Spatter and fingers must be kept off a large ring gear that stands on an upright wall. Datums are the gear's axis and the wall's face.

- The gear is 564 mm over its teeth, which lie 28 to 78 mm off the wall.
- A plate turns with the gear; its near face is 86 mm off the wall.
- A flat mounting ring, 614 mm across its outside and 3 mm thick, lies on the wall and will hold your part.
- Straight below the axis a pinion has a guard of its own. Its sides stand 88 mm each side of the centreline and reach up to 290 mm below the axis. It slides off downward for greasing.

No load but knocks. Each machine has two such gears: 40 parts a year.

What is wanted is a wall round the teeth, open where the pinion's guard comes in. A strip of 3 mm S235, laser-cut and rolled, gives that without tooling. It is welded round the mounting ring, so its inside radius is 307 mm and its outside 310. The teeth reach 282 mm, which leaves 25 mm between them.

The height is 80 mm. That covers the teeth, which end at 78, and leaves 6 mm to the turning plate, so the two never rub.

At the bottom the band stops short of the pinion's guard by 1 mm on each side. The half opening is 89 mm at a radius of 307, or 16.9 degrees, so the band runs through 326 degrees. The guard can then slide down and off while this part stays in place.

CAD program (build123d, mm):

```python
"""Tilt shroud."""

import math
from typing import NamedTuple
from build123d import *

RING_FIT = 0.1


def polar(r, count, start=0, centre=(0, 0)):
    angles = [math.radians(start + 360 * k / count) for k in range(count)]
    return [(centre[0] + r * math.cos(a), centre[1] + r * math.sin(a)) for a in angles]


def grid(xs, ys):
    return [(x, y) for x in xs for y in ys]


def around(centre, points, angle=0):
    """The points, turned by the angle and set round the centre."""
    cos, sin = math.cos(math.radians(angle)), math.sin(math.radians(angle))
    return [(centre[0] + x * cos - y * sin, centre[1] + x * sin + y * cos) for x, y in points]


MODULE = 6
PINION_TEETH = 23
GUARD_T = 3
GUARD_H = 80
GUARD_R = 88
GUARD_PLAY = 1
GUARD_HOLES = polar(103, 4, 180)[:3]


class Ring(NamedTuple):
    """A four-point ball slewing ring with outside teeth: diameters, and the screws of its two races."""
    teeth: int
    bore: int
    inner_circle: int
    race: int
    outer_circle: int
    collar: int
    shroud: int
    inner_count: int
    outer_count: int
    outer_thread: int
    start: int
    port_angle: int
    rim_fit: float

    @property
    def centres(self):
        return MODULE * (self.teeth + PINION_TEETH) / 2

    @property
    def seat(self):
        return self.bore - 24, self.race - 8

    @property
    def groove(self):
        return self.seat[0] - 10, self.seat[1]

    @property
    def inner_holes(self):
        return polar(self.inner_circle / 2, self.inner_count, self.start)

    @property
    def outer_holes(self):
        return polar(self.outer_circle / 2, self.outer_count, self.start)

    @property
    def ports(self):
        return polar(self.inner_circle / 2, 2, self.port_angle)

    @property
    def shroud_holes(self):
        return polar(self.shroud / 2 - GUARD_T - 12, 6)

    def seating(self, station, drive):
        """The pinion's place, the M6 holes of shroud and guard, and the M16 holes of ring and reducer; the angles turn the station and its drive."""
        pinion = polar(self.centres, 1, station - 90)[0]
        return pinion, around((0, 0), self.shroud_holes, station) + around(pinion, GUARD_HOLES, station), self.inner_holes + around(pinion, REDUCER_HOLES, drive)


TILT_RING = Ring(92, 320, 366, 424, 480, 520, 620, 12, 12, 16, 15, 0, RING_FIT)
REDUCER_HOLES = grid((-124, 252), (-124, 124))


def shroud_gap(ring):
    """Half the angle that a shroud leaves open for the pinion guard."""
    return math.degrees(math.asin((GUARD_R + GUARD_PLAY) / (ring.shroud / 2 - GUARD_T)))


ring = TILT_RING

r, gap = ring.shroud / 2, shroud_gap(ring)
with BuildPart() as part:
    with BuildSketch(Plane.XZ.rotated((0, 0, gap - 90))):
        with Locations((r - GUARD_T, 0)):
            Rectangle(GUARD_T, GUARD_H, align=Align.MIN)
    revolve(axis=Axis.Z, revolution_arc=360 - 2 * gap)

result = part.part
```
